A waterproof car servo needs its underside closed. Heights count from the servo's base, positions from its middle.

- The body above ends at z 2.9. Its outline is 40.4 x 20, ends bowed to radius 60, corners radius 2, wall 1.25 thick.
- An oval silicone ring, 0.45 wide and 1 high, seals that joint. It lies 0.5 inside the outline, where the body and its screw posts stop at z 3.65.
- Four 1.7 mm screws pass up at (±17.3, ±7.55) into round posts of radius 2.1. Heads are 4.2 across and 1.4 high, bear at z 1.7, and pull up to 150 N each. An O-ring, 1.6 bore x 0.6 cord, seals each.
- Nothing may stand below the base.
- A circuit board, 30.7 x 17, has its underside at z 4.2 and must not drop. Solder tags hang to z 3.
- A rubber lead grommet, 7.6 wide, sits on the joint at the +x end.
- Puddles, mud, tap water.
- 100,000 a year.

The cover has to stay flat between four corner screws, or the seam ring loses its squeeze. Glass-filled PBT is stiff and hardly swells in water, and it moulds in a plain two-plate tool.

The floor is 1.1 mm thick, which leaves 1.9 mm under the solder tags. A step 0.75 mm high fits inside the seal ring and sets its squeeze at 0.25 mm. From the step a lip rises to z 4.05. It pilots the body and stops the board after 0.15 mm, with a gap where the grommet sits.

The corners are cut back 1.7 mm, so the screw heads end 0.3 mm above the base. Each O-ring lies in a gland 3.2 mm across and 0.45 mm deep. Outside it the head bears on 5.8 mm², so 150 N gives 26 MPa, which the material carries. Above the gland 1.5 mm of solid plastic remains under the step. The gland's outer edge reaches up to 0.25 mm past the step, under the seam ring, and there 0.75 mm remains. Nearly half of the head's bearing lies beyond the step too, so up to 70 N of its pull crosses that narrow strip. Over 3.8 mm of the step's edge this gives 25 MPa in shear and, on an arm of 0.4 mm, about 80 MPa in bending. Glass-filled PBT breaks at about 190 MPa in bending, and the body's low rib outside the seam ring backs the strip.

CAD program (FreeCAD, mm):

```python
"""Bottom cover."""

import math
import FreeCAD as App
import Part
from FreeCAD import Vector

LENGTH = 40.4
WIDTH = 20
END_R = 60
CORNER_R = 2
LOWER_SEAM = 2.9
SEAM_BREAK = 0.12
BASE_R = 0.8
DRAFT = 0.55
RELIEF_CORNER, RELIEF_Z = (15.1, 5.35), 1.7  # corners of the bottom cover, cut back for the screw heads
WALL = 1
MIDDLE_WALL = 1.25
ROOF = 1.1
INSIDE_R = 0.3
LIP_H, LIP_T, LIP_PLAY, LEAD_IN = 1.2, 0.9, 0.06, 0.2
GLAND_DEEP = 0.75
GLAND_WIDE = 0.56
RIM = 0.5  # the body's low rib, outside the seam ring
DECK_Z = 22
SCREW_AT = (17.3, 7.55)
SCREW_HOLE_D = 1.85
MIDDLE_POST_R = 2.1
SCREW_GLAND = (3.2, 0.45)
NOTCH_W = 5.8
BREAK = 0.15
MOTOR_L = 17
BOARD_PLAY = 0.15
BOARD_T = 0.8
BOARD_Z = DECK_Z - MOTOR_L - BOARD_T
FLANGE_T = 0.9
SCREWS = [(i * SCREW_AT[0], j * SCREW_AT[1]) for i in (-1, 1) for j in (-1, 1)]
STEP_INSET = RIM + GLAND_WIDE


def bowed(length, width, end_r, corner_r, z):
    """A rectangle with bowed ends and round corners."""
    end_x = length / 2 - end_r  # centre of the end's arc
    y = width / 2 - corner_r
    run = math.sqrt((end_r - corner_r) ** 2 - y**2)
    x = end_x + run  # centre of the corner's arc
    grow = end_r / (end_r - corner_r)
    tip_x, tip_y = end_x + run * grow, y * grow
    half = (math.atan2(y, run) + math.pi / 2) / 2
    mid_x, mid_y = x + corner_r * math.cos(half), y + corner_r * math.sin(half)
    edges = []
    for s in (1, -1):
        def at(px, py):
            return Vector(s * px, s * py, z)

        edges += [
            Part.Arc(at(x, -width / 2), at(mid_x, -mid_y), at(tip_x, -tip_y)).toShape(),
            Part.Arc(at(tip_x, -tip_y), at(length / 2, 0), at(tip_x, tip_y)).toShape(),
            Part.Arc(at(tip_x, tip_y), at(mid_x, mid_y), at(x, width / 2)).toShape(),
            Part.LineSegment(at(x, width / 2), at(-x, width / 2)).toShape(),
        ]
    return Part.Face(Part.Wire(edges))


def plan(z, inset=0):
    """The case's outline at height z, set in all round by inset."""
    return bowed(LENGTH - 2 * inset, WIDTH - 2 * inset, END_R - inset, max(CORNER_R - inset, 0.4), z)


def corners(z, corner, radius):
    """The four corners of the case beyond a point, each rounded on its inner side."""
    size = 8
    x, y = corner
    bend = radius * (1 - math.sqrt(0.5))
    faces = []
    for i in (-1, 1):
        for j in (-1, 1):
            points = [
                Vector(i * px, j * py, z)
                for px, py in [
                    (x + radius, y),
                    (x + size, y),
                    (x + size, y + size),
                    (x, y + size),
                    (x, y + radius),
                ]
            ]
            edges = [Part.LineSegment(a, b).toShape() for a, b in zip(points, points[1:])]
            middle = Vector(i * (x + bend), j * (y + bend), z)
            edges.append(Part.Arc(points[-1], middle, points[0]).toShape())
            faces.append(Part.Face(Part.Wire(edges)))
    return Part.makeCompound(faces)


def room(z, inset, post_r):
    """The inside of the case, between the four screw posts."""
    posts = corners(z, (SCREW_AT[0] - post_r, SCREW_AT[1] - post_r), post_r)
    return plan(z, inset).cut(posts).Faces[0]


def loft(lower, upper):
    return Part.makeLoft([lower.OuterWire, upper.OuterWire], True, True)


def edges_at(shape, z):
    """The edges centred at height z."""
    return [e for e in shape.Edges if abs(e.CenterOfMass.z - z) < 1e-3]


inset, post_r, step_top = MIDDLE_WALL + LIP_PLAY, MIDDLE_POST_R + LIP_PLAY, LOWER_SEAM + GLAND_DEEP
break_z = LOWER_SEAM - SEAM_BREAK
base = loft(plan(0, break_z * math.tan(math.radians(2 * DRAFT))), plan(break_z))
base = base.makeFillet(BASE_R, edges_at(base, 0))
seam = loft(plan(break_z), plan(LOWER_SEAM, SEAM_BREAK))

# A step carries the seam's ring, and bears on the screw posts
step = plan(LOWER_SEAM, STEP_INSET).extrude(Vector(0, 0, GLAND_DEEP))

# Lip that pilots the middle case and shuts the board in, with a gap for the grommet
lip_top = BOARD_Z - BOARD_PLAY
lip = room(step_top, inset, post_r).extrude(Vector(0, 0, lip_top - step_top))
lip = lip.makeChamfer(BREAK, edges_at(lip, lip_top))
notch_w = NOTCH_W + 2 * (FLANGE_T + LEAD_IN)
lip = lip.cut(Part.makeBox(6 * WALL, notch_w, LIP_H, Vector(LENGTH / 2 - 3 * WALL, -notch_w / 2, step_top)))
cover = base.fuse(seam).fuse(step).fuse(lip).removeSplitter()

hollow = loft(
    room(BOARD_Z, inset + LIP_T, post_r + LIP_T),
    room(ROOF, inset + LIP_T + LIP_PLAY, post_r + LIP_T + LIP_PLAY),
)
hollow = hollow.makeFillet(INSIDE_R, edges_at(hollow, ROOF))
cover = cover.cut(hollow)

# Corner reliefs, screw holes and O-ring glands
reliefs = corners(0, RELIEF_CORNER, SCREW_AT[0] - RELIEF_CORNER[0])
for relief in reliefs.Faces:
    cover = cover.cut(relief.extrude(Vector(0, 0, RELIEF_Z)))
for x, y in SCREWS:
    cover = cover.cut(Part.makeCylinder(SCREW_HOLE_D / 2, step_top - RELIEF_Z, Vector(x, y, RELIEF_Z)))
    cover = cover.cut(Part.makeCylinder(SCREW_GLAND[0] / 2, SCREW_GLAND[1], Vector(x, y, RELIEF_Z)))

result = cover.removeSplitter()
Part.show(result)
```
